Closing a small drone from below, this part carries two folding arms, a camera and a video board; x is from the centreline, y aft, z up from the floor. It meets the lower shell at z 13.3 on an outline through (±9, -26), (±9, -38), (±13.4, -38), (±14, 32.5), (±25, 38.5), (±27.5, 44), (±25.3, 55.2), (±21.4, 55.3) and (±18.6, 60.7), with 1.4 mm screws at (±8.3, -20.5) and 2.3 mm holes above (±21.7, 53.4). The arms turn 120 degrees from forward, splayed 4 degrees, about (±21.5, 44), on 4.2 mm bores in 6.4 mm knuckles ending at z 4.2, with 5 mm radius notched cams at z 9.9 to 11.7, 4 x 1 O-rings, 1.7 mm screws and 0.63 N m from knocks; the camera, 16.4 mm wide and 13 mm high, tilts 60 degrees on 4 mm trunnions at y -33, z 13.3, with a 4 x 1 O-ring on each and a 5 mm wide flex cable aft to the board, the board is 19 x 28 x 0.8 mm centred at y 10, and pairs of 0.7 mm leads pass x ±10.6; 200,000 a year.

The arms must be held at both ends of their swing, and I want no loose springs. One ABS moulding with 1 mm walls does it. A leaf beside each hinge, 14.5 mm long and 2 mm thick, bends 0.8 mm over the cam, a strain of 1.1 %. Windows in the floor let the mould form its underside.

Each hinge has a 3.85 mm spigot that reaches 4.3 mm into the knuckle. The seat at its foot leaves 0.8 mm for the 1 mm ring, which takes up the play. A knock of 0.63 N m, stopped 9 mm out, is 70 N, so the open arm meets a solid buttress. A peg ties the buttress's top into the shell above.

Half eyes at the top edge take the trunnions, and a lip stops the camera's chin at 60 degrees. The board lies on two lipped ribs over 18 vent slots. Slotted ribs pinch the leads. Two small heels under the tail reach the floor.

CAD program (CadQuery, mm):

```python
"""Belly cover."""

import math
import cadquery as cq

WALL = 1.0
DRAFT, POST_DRAFT, CORE_DRAFT = 1.0, 0.8, 0.6  # walls; round posts; ribs
SCREW_HOLE = 1.6
SCREW_WELL = 3.2
SCREW_SINK = 1.3
PAD_D = 5.2
PAD_H = 2.3
REAR_HINGE = (21.5, 44)
REAR_LEVEL = 8.5
REAR_SWING = 120
REAR_SPLAY = 4  # the folded rear arms point outward by this angle
CAMERA_Y, CAMERA_TILT = -33, 60
ARM_OFFSET = 2  # the shank lies this far outside its hinge
ARM_HALF = 4.6
LEAD_Z = -0.4
TONGUE_L = 9
TONGUE_FLANK = 4.9
TONGUE_OPEN = 6.5
KNUCKLE_D = 6.4
KNUCKLE_FOOT = -4.3
SPIGOT_D = 3.85
SPIGOT_TOP = 0
RING_GAP = 0.8
RING_SEAT_D, RING_SEAT_H = 4.15, 0.7  # a hinge's ring is stretched over this step and stays on it
HINGE_HOLE = 1.9
HINGE_WELL = 3.7
HINGE_SINK = 1.4
SLOT_FLOOR, SLOT_ROOF, SLOT_PLAY = -6.3, 4.8, 0.12
CAM_R = 5
CAM_UNDER = 1.4
DETENT_DEPTH, DETENT_RAMP, DETENT_R = 0.8, 50, 0.7
LEAF_L, LEAF_T, LEAF_Z, LEAF_TIP, LEAF_GAP, LEAF_ROOT_R = 14.5, 2, (-4.5, 4.5), 1.8, 0.15, 0.5  # strained by 1.1 % on a crest
ANCHOR_T, ANCHOR_WING = 1.8, 1.6
STOP_PEG, STOP_PEG_D, STOP_PEG_H = (21.7, 53.4), 2.2, 1.3  # ties the top of a rear stop to the ear above it
STOP_T = 2.6
KEEL_UNDER = REAR_LEVEL + SLOT_ROOF
RECESS_HALF = 9
RECESS_Y = -26
KEEL_NOSE = [(RECESS_HALF, RECESS_Y, 0.6), (RECESS_HALF, -38, 1.2), (13.4, -38, 1.8)]
HIP = [(14, 32.5, 2), (25, 38.5, 3), (27.5, 44, 4), (25.3, 55.2, 0.6), (21.4, 55.3, 1.2), (18.6, 60.7, 1.5)]  # round the rear hinge
BELLY_UNDER, BELLY_CHAMFER, BELLY_SCREWS = REAR_LEVEL + SLOT_FLOOR - WALL, 1.2, [(8.3, -20.5)]
BELLY_VENTS, BELLY_VENT_PITCH, BELLY_VENT_Y = (2, 9), 4, 10
LEAD_CLIP, LEAD_CLIP_TOP, LEAD_D = (10.6, 29.5), 10.2, 0.7  # a slotted rib that pinches a rear motor's 28 AWG pair
HEELS, HEEL_D = [(10, 49.5)], 3  # the feet under the tail
VIDEO_BOARD, VIDEO_BOARD_Y, VIDEO_BOARD_Z = (19, 28, 0.8), 10, 4.2
HEAD_H = 13
TRUNNION_END = 11.4
EYE_D = 4.2


def slope(angle):
    return math.tan(math.radians(angle))


def mirrored(corners):
    return [(-x, *rest) for x, *rest in corners]


def both_sides(half):
    """A whole plan, or a whole pattern, from its right half."""
    return [*half, *mirrored([c for c in half if c[0]])[::-1]]


def oblong(x0, x1, y0, y1, r=0):
    return [(x0, y0, r), (x1, y0, r), (x1, y1, r), (x0, y1, r)]


def outline(corners, z, inset=0):
    """A level wire through corners (x, y, radius), drawn in by inset."""
    points = [cq.Vector(x, y, z) for x, y, _ in corners]
    way = math.copysign(1, sum(a.cross(b).z for a, b in zip(points, points[1:] + points[:1])))
    bends = []
    for a, b, c, (_, _, r) in zip(points[-1:] + points[:-1], points, points[1:] + points[:1], corners):
        u, v = (b - a).normalized(), (c - b).normalized()
        turn = way * math.atan2(u.cross(v).z, u.dot(v))
        corner = b + cq.Vector(0, 0, way).cross(u + v) * (inset / (1 + u.dot(v)))
        lead = max(r - math.copysign(inset, turn * inset) if inset else r, 0.2) * math.tan(abs(turn) / 2) if r else 0
        bends.append((corner - u * lead, u, corner + v * lead))
    edges = []
    for (start, u, end), (following, _, _) in zip(bends, bends[1:] + bends[:1]):
        if (end - start).Length > 1e-6:
            edges.append(cq.Edge.makeTangentArc(start, u, end))
        edges.append(cq.Edge.makeLine(end, following))
    return cq.Wire.assembleEdges(edges)


def drafted(corners, z0, z1, inset=0, draft=DRAFT):
    """Extrudes a plan from z0 to z1, narrowing by the draft."""
    wires = [outline(corners, z0, inset), outline(corners, z1, inset + abs(z1 - z0) * slope(draft))]
    return cq.Workplane(obj=cq.Solid.makeLoft(wires, True))


def pillars(spots, d, z0, z1, draft=POST_DRAFT):
    """Round posts or holes, d across at z0, narrowing toward z1."""
    high = abs(z1 - z0)
    posts = []
    for x, y in spots:
        foot, way = cq.Vector(x, y, z0), cq.Vector(0, 0, z1 - z0)
        if draft:
            posts.append(cq.Solid.makeCone(d / 2, d / 2 - high * slope(draft), high, foot, way))
        else:
            posts.append(cq.Solid.makeCylinder(d / 2, high, foot, way))
    return cq.Workplane(obj=cq.Compound.makeCompound(posts))


def detent_wedge(x, y):
    """The plan of the leaf's nose at a hinge that lies at x, y."""
    apex, high = x - CAM_R + DETENT_DEPTH + DETENT_R * (1 / math.cos(math.radians(DETENT_RAMP)) - 1), DETENT_DEPTH + 0.8
    return [(apex, y, DETENT_R), (apex - high, y + high / slope(DETENT_RAMP), 0), (apex - high, y - high / slope(DETENT_RAMP), 0)]


def by_hinge(out, along, swing=0):
    """A point beside the right rear arm, measured from its hinge, with the arm swung open so far."""
    x, y = REAR_HINGE
    a = math.radians(REAR_SPLAY + swing)
    return x + along * math.sin(a) + out * math.cos(a), y - along * math.cos(a) + out * math.sin(a)


def arm_slots():
    """The plans of the two slots that the arms swing in; their edges are the stops."""
    swing, clear = REAR_SWING, CAM_R + 0.4
    inner, outer = ARM_OFFSET - ARM_HALF - SLOT_PLAY, ARM_OFFSET + ARM_HALF + SLOT_PLAY
    spots = [
        (inner, 22, 0),
        (inner, TONGUE_OPEN + 0.7, 0),
        (-clear, 4.5, 0),
        (-clear, -3, 0),
        (TONGUE_FLANK + SLOT_PLAY + 0.3, 0, swing),
        (TONGUE_FLANK + SLOT_PLAY + 0.5, 2.6, swing),
        (outer, TONGUE_L, swing),
        (outer, 22, swing),
        (0, 30, swing / 2),
    ]
    right = [(*by_hinge(*spot), 0) for spot in spots]
    return right, mirrored(right)


def stop_blocks():
    """Buttresses behind the slots' edges, which the open arms bear on."""
    face = ARM_OFFSET + ARM_HALF + SLOT_PLAY
    near = TONGUE_FLANK + SLOT_PLAY + (face - TONGUE_FLANK - SLOT_PLAY) * 4 / TONGUE_L
    spots = [(near + 0.05, 4), (face + 0.05, TONGUE_L), (face + 0.05, 14), (face + STOP_T, 14), (face + STOP_T, 4)]
    right = [(*by_hinge(*spot, REAR_SWING), 0) for spot in spots]
    return right, mirrored(right)


def leaf_box():
    """The right detent leaf: x of its back and its face, y of its root and its tip."""
    x, y = REAR_HINGE
    face = x - CAM_R - LEAF_GAP
    return face - LEAF_T, face, y + LEAF_L, y - LEAF_TIP


def leaf_windows():
    """The plans of the windows in the floor, through which the mould forms the undersides of the leaves."""
    (back, face, root, tip), y, gap = leaf_box(), REAR_HINGE[1], LEAF_ROOT_R + 0.15
    nose, start, stop = face + LEAF_GAP + DETENT_DEPTH + 0.3, root + 0.2, tip - 0.4
    right = [
        (back - gap, start, 0),
        (face + gap, start, 0),
        (face + gap, y + 1.6, 0),
        (nose, y + 0.8, 0),
        (nose, y - 0.8, 0),
        (face + 0.4, stop, 0),
        (back - gap, stop, 0),
    ]
    return right, mirrored(right)


def hinge_seat(body):
    # on the shell below the arms: seats of the O-rings, the spigots that the arms are set on, screw seats and the detents' leaves
    (x, y), level = REAR_HINGE, REAR_LEVEL
    spots, floor, pad, top = both_sides([(x, y)]), level + SLOT_FLOOR, level + KNUCKLE_FOOT - RING_GAP, level + SPIGOT_TOP
    body = (
        body.union(pillars(spots, KNUCKLE_D + 0.4, floor, pad))
        .union(pillars(spots, RING_SEAT_D, pad, pad + RING_SEAT_H))
        .union(pillars(spots, SPIGOT_D, pad, top - 0.3, CORE_DRAFT))
        .union(pillars(spots, SPIGOT_D - 0.1, top - 0.3, top, 20))
        .cut(pillars(spots, HINGE_WELL, floor - WALL - 1, floor - WALL + HINGE_SINK))
        .cut(pillars(spots, HINGE_HOLE, floor, top, 0))
    )
    (back, face, root, tip), (low, high) = leaf_box(), (level + z for z in LEAF_Z)
    buried, wing, lean = root + ANCHOR_T / 2, ANCHOR_WING - 0.3, (level + CAM_UNDER - low) * slope(CORE_DRAFT)
    blade = [
        (back, tip, 0.4),
        (back, root, LEAF_ROOT_R),
        (back - wing, root, 0),
        (back - wing, buried, 0),
        (face + wing, buried, 0),
        (face + wing, root, 0),
        (face, root, LEAF_ROOT_R),
        (face, tip, 0),
    ]
    leaf = (
        drafted(oblong(back - ANCHOR_WING, face + ANCHOR_WING, root, root + ANCHOR_T), floor, high, draft=CORE_DRAFT)
        .union(drafted(blade, low, high, draft=CORE_DRAFT))
        .union(drafted(detent_wedge(x, y), low, high, -lean, CORE_DRAFT))
    )
    body = body.union(leaf).union(leaf.mirror("YZ"))
    for window in leaf_windows():
        body = body.cut(drafted(window, floor - WALL, low))
    return body


def belly(inset=0):
    lean = (KEEL_UNDER - BELLY_UNDER - BELLY_CHAMFER) * slope(DRAFT)
    body = drafted(both_sides([*KEEL_NOSE, *HIP]), KEEL_UNDER, BELLY_UNDER + inset, inset)
    edge = 13.4 - lean - 1.4 * inset
    for side in (1, -1):
        corner = (
            cq.Workplane("XZ", origin=(0, -40, 0))
            .polyline([
                (side * (edge - BELLY_CHAMFER - 1), BELLY_UNDER - 1),
                (side * (edge + 3), BELLY_UNDER - 1),
                (side * (edge + 3), BELLY_UNDER + BELLY_CHAMFER + 3),
            ])
            .close()
            .extrude(-71)
        )
        body = body.cut(corner)
    return body


# closes the keel, and carries the rear arms, the camera and the video board
screws, floor = both_sides(BELLY_SCREWS), BELLY_UNDER + WALL
outside, middle, room = belly(), belly(WALL / 2), belly(WALL)
stop = math.radians(CAMERA_TILT)  # the lip that the camera's chin meets at full tilt
lip = CAMERA_Y + (HEAD_H / 2 - (KEEL_UNDER - floor) * math.cos(stop)) / math.sin(stop) - 0.25

pegs = both_sides([STOP_PEG])
stops = pillars(pegs, STOP_PEG_D + 0.6, floor, KEEL_UNDER, CORE_DRAFT)
for block in stop_blocks():
    stops = stops.union(drafted(block, floor, KEEL_UNDER, draft=CORE_DRAFT))
x, y = LEAD_CLIP
right = oblong(x - 2, x + 3, y - WALL / 2, y + WALL / 2)
for rib in (right, mirrored(right)):
    stops = stops.union(drafted(rib, floor, LEAD_CLIP_TOP, draft=CORE_DRAFT))
slot = [(LEAD_D / 2 - 0.05, REAR_LEVEL + LEAD_Z - 1.7), (LEAD_D / 2, REAR_LEVEL + LEAD_Z + 0.8), (LEAD_D + 0.2, LEAD_CLIP_TOP)]
for at in (-x, x):
    stops = stops.cut(cq.Workplane("XZ", origin=(at, y + WALL, 0)).polyline(both_sides(slot)).close().extrude(2 * WALL))
stops = stops.intersect(middle)

part = outside.union(drafted(oblong(-3, 3, lip, RECESS_Y + 0.6), floor, BELLY_UNDER, draft=0)).cut(room)
for slot in arm_slots():
    part = part.cut(drafted(slot, KEEL_UNDER, floor))
part = (
    part.union(stops)
    .union(pillars(pegs, STOP_PEG_D, KEEL_UNDER, KEEL_UNDER + STOP_PEG_H - 0.3))
    .union(pillars(pegs, STOP_PEG_D - 0.05, KEEL_UNDER + STOP_PEG_H - 0.3, KEEL_UNDER + STOP_PEG_H, 40))
)
part = hinge_seat(part)
trunnion_eyes = (
    cq.Workplane("YZ", origin=(-TRUNNION_END - 0.3, CAMERA_Y, KEEL_UNDER))
    .circle(EYE_D / 2)
    .extrude(2 * TRUNNION_END + 0.6)
)
flex_notch = oblong(-3.7, 3.7, RECESS_Y - 9, RECESS_Y + 3)
part = (
    part.union(pillars(both_sides(HEELS), HEEL_D, BELLY_UNDER, 0, 15))
    .union(pillars(screws, PAD_D, floor, BELLY_UNDER + PAD_H))
    .cut(pillars(screws, SCREW_WELL, BELLY_UNDER - 0.1, BELLY_UNDER + SCREW_SINK))
    .cut(pillars(screws, SCREW_HOLE, BELLY_UNDER, BELLY_UNDER + PAD_H + 0.1, 0))
    .cut(drafted(flex_notch, KEEL_UNDER, floor))
    .cut(trunnion_eyes)
)

# the video board lies on two ribs with lips, over the vents
half, length, _ = VIDEO_BOARD
right = oblong(half / 2 - 1, half / 2 + 1.1, VIDEO_BOARD_Y - length / 2 - 1.1, VIDEO_BOARD_Y + length / 2 + 1.1)
for rib in (right, mirrored(right)):
    part = part.union(drafted(rib, floor, VIDEO_BOARD_Z + 0.8))
board = oblong(-half / 2 - 0.1, half / 2 + 0.1, VIDEO_BOARD_Y - length / 2 - 0.1, VIDEO_BOARD_Y + length / 2 + 0.1)
vents = (
    cq.Workplane("XY", origin=(0, BELLY_VENT_Y, BELLY_UNDER))
    .rarray(7.6, BELLY_VENT_PITCH, *BELLY_VENTS)
    .slot2D(6, 1.8)
    .extrude(WALL)
)
part = part.cut(drafted(board, VIDEO_BOARD_Z + 0.8, VIDEO_BOARD_Z)).cut(vents)

result = part
```
